The live end of a porcelain post in a drop-out fuse needs a fitting that carries the hinge, takes the line conductor and stops the falling fuse tube. Sizes run from the post's axis and from the hinge bracket's seat, which is square to it; "out" is the way the conductor pulls, with up to 500 N. The porcelain is 65 mm thick, ends 18 mm below the seat and is held by grout. Four M6 screws, 26 mm apart lengthwise and 23 mm across, centred 2 mm inward of the axis, reach 8 mm below the seat. A copper strip 30 mm wide, centred 23 mm to one side and sloping down 11° outward, takes two M6 through bolts 23 mm apart, the first 48 mm out and 9 mm below the seat. An 11 mm wide steel loop on the tube lands in the middle plane, 50 mm out and 1 mm below the seat, with an estimated 8 J. It stands outdoors; 2,000 are needed a year.

Socket, bracket seat, terminal arm and landing rib all sit on one body, so I cast it. Malleable iron in sand suits 2,000 a year and takes knocks that grey iron might not. Only the pad is milled; the holes are drilled in a jig, and the rest is painted.

The cored socket is 74 mm across at its mouth and widens by 2° a side, so the set grout cannot draw out. Its floor is 6 mm thick, too thin for the screws. A 9 mm pad makes 15 mm, which holds 10 mm of thread and leaves 3 mm closed under the holes.

The rib is about 11 mm wide at the top, with a nose of 10 mm radius, so the loop lands on a curve and not on an edge. The copper strip's near edge is 8 mm from the middle plane, 2 mm clear of the rib.

The arm is 9.5 mm thick and about 45 mm wide. The line pull stretches it with only 500 / (38 × 9.5) = 1.4 N/mm² through a bolt hole. It bends the arm more than that, as the conductor's lug lies on the copper, about 8 mm above the arm's mid-thickness: 500 × 8 / (38 × 9.5² / 6) = 7 N/mm². Sitting 8.5 mm to one side of the arm's middle adds 500 × 8.5 / (9.5 × 45² / 6) = 1.3 N/mm². All three make about 10 N/mm², where malleable iron yields at about 200.

The model, in CadQuery:

```python
"""Hinge cap; z = 0 is the cup's top, 9 mm below the bracket's seat. With stock: the raw casting."""

from math import radians, tan

import cadquery as cq

DRAFT = 2
FLOOR = 6
UNDERCUT = 2
CAP_D, CAP_H, CAP_BORE, CAP_PARTING = 85, 30, 74, -7.8
ARM_L = 48
ARM_W = 28
ARM_T = 9.5
ARM_DROOP = 11
ARM_HOLES = (15, 38)
HINGE_ARM_AT, LOWER_Y = (33, 2.5), 23  # the lower terminal lies to one side, clear of the falling tube
PAD_X, PAD_L, PAD_W, PAD_H, PAD_PITCH = 2, 44, 40, 9, (26, 23)
PAD_TAP = 10  # blind M6 threads
ANVIL_AT, ANVIL_R, ANVIL_W, ANVIL_SLOPE = (52, -2), 10, 12, 24  # the collar's loop lands on this rib, which ends the drop
CLEAR = {6: 6.6, 8: 9, 10: 11}

HINGE_ARM = cq.Plane(cq.Location((HINGE_ARM_AT[0], LOWER_Y, HINGE_ARM_AT[1]), (0, ARM_DROOP, 0)))


def rounded(length, width, radius):
    """Rectangle with rounded corners."""
    return cq.Sketch().rect(length, width).vertices().fillet(radius)


def socket(bore, depth):
    """The cored room for the porcelain and its cement; the mouth is at z = 0."""
    return (
        cq.Workplane("XZ")
        .polyline([(0, 0), (0, -depth), (bore / 2 + depth * tan(radians(UNDERCUT)), -depth), (bore / 2, 0)])
        .close()
        .revolve(360, (0, 0, 0), (0, 1, 0))
        .faces("<Z").edges("%CIRCLE").fillet(3)
    )


def post_cap(arm, reach, y0, y1):
    """Cup with a terminal arm toward +x, from y0 to y1 across, whose root reaches back over it; its top is at z = 0."""
    places = [arm.toWorldCoords((x, 0, z)) for x, z in ((-reach - 3, 0), (ARM_L + 5, 0), (ARM_L + 5, -ARM_T), (8, -ARM_T))]
    root, tip, toe, knee = [(p.x, p.z) for p in places]
    length = ARM_L + reach
    end = arm.toWorldCoords((ARM_L, 0, 0)).x
    side = (
        cq.Workplane("XZ")
        .polyline([root, (root[0], knee[1]), knee, toe, tip])
        .close()
        .extrude(CAP_D, both=True)
    )
    terminal = (
        cq.Workplane("XY", origin=(end - length / 2, (y0 + y1) / 2, CAP_PARTING))
        .placeSketch(rounded(length, y1 - y0, 5))
        .extrude(15, both=True, taper=DRAFT)
        .intersect(side)
    )
    slant = tan(radians(DRAFT))
    cup = (
        cq.Workplane("XZ")
        .polyline([
            (0, 0),
            (0, -CAP_H),
            (CAP_D / 2 - (CAP_H + CAP_PARTING) * slant, -CAP_H),
            (CAP_D / 2, CAP_PARTING),
            (CAP_D / 2 + CAP_PARTING * slant, 0),
        ])
        .close()
        .revolve(360, (0, 0, 0), (0, 1, 0))
        .faces("<Z").edges("%CIRCLE").fillet(1)
        .faces(">Z").edges("%CIRCLE").fillet(1.5)
    )
    room = socket(CAP_BORE, CAP_H - FLOOR).rotate((0, 0, 0), (1, 0, 0), 180).translate((0, 0, -CAP_H))
    return terminal.union(cup).cut(room)


stock = 0

pad = (
    cq.Workplane("XY")
    .circle(CAP_BORE / 2)
    .extrude(-FLOOR / 2)
    .union(
        cq.Workplane("XY", origin=(-PAD_X, 0, 0))
        .placeSketch(rounded(PAD_L, PAD_W, 5))
        .extrude(PAD_H + stock, taper=DRAFT)
    )
    .edges()
    .filter(lambda edge: abs(edge.Center().z) < 1e-3 and edge.Length() < PAD_L)
    .fillet(2)
)

anvil_side = (
    cq.Workplane("XZ", origin=(ANVIL_AT[0], 0, ANVIL_AT[1]))
    .transformed(rotate=(0, 0, -ANVIL_SLOPE))
    .center(2 * ANVIL_R, 0)
    .slot2D(6 * ANVIL_R, 2 * ANVIL_R)
    .extrude(ANVIL_W, both=True)
)
anvil = (
    cq.Workplane("XY", origin=(ANVIL_AT[0], 0, CAP_PARTING))
    .rect(5 * ANVIL_R, ANVIL_W)
    .extrude(2 * ANVIL_R, taper=DRAFT)
    .intersect(anvil_side)
)

cap = anvil.union(post_cap(HINGE_ARM, 20, -ANVIL_W / 2 - 2, LOWER_Y + ARM_W / 2)).union(pad)
if not stock:
    cap = (
        cap.copyWorkplane(cq.Workplane("XY", origin=(-PAD_X, 0, PAD_H)))
        .rarray(*PAD_PITCH, 2, 2)
        .hole(6, PAD_TAP)
        .rarray(*PAD_PITCH, 2, 2)
        .hole(5, PAD_TAP + 2)
        .copyWorkplane(cq.Workplane(HINGE_ARM))
        .pushPoints([(x, 0) for x in ARM_HOLES])
        .hole(CLEAR[6])
    )

result = cap
```
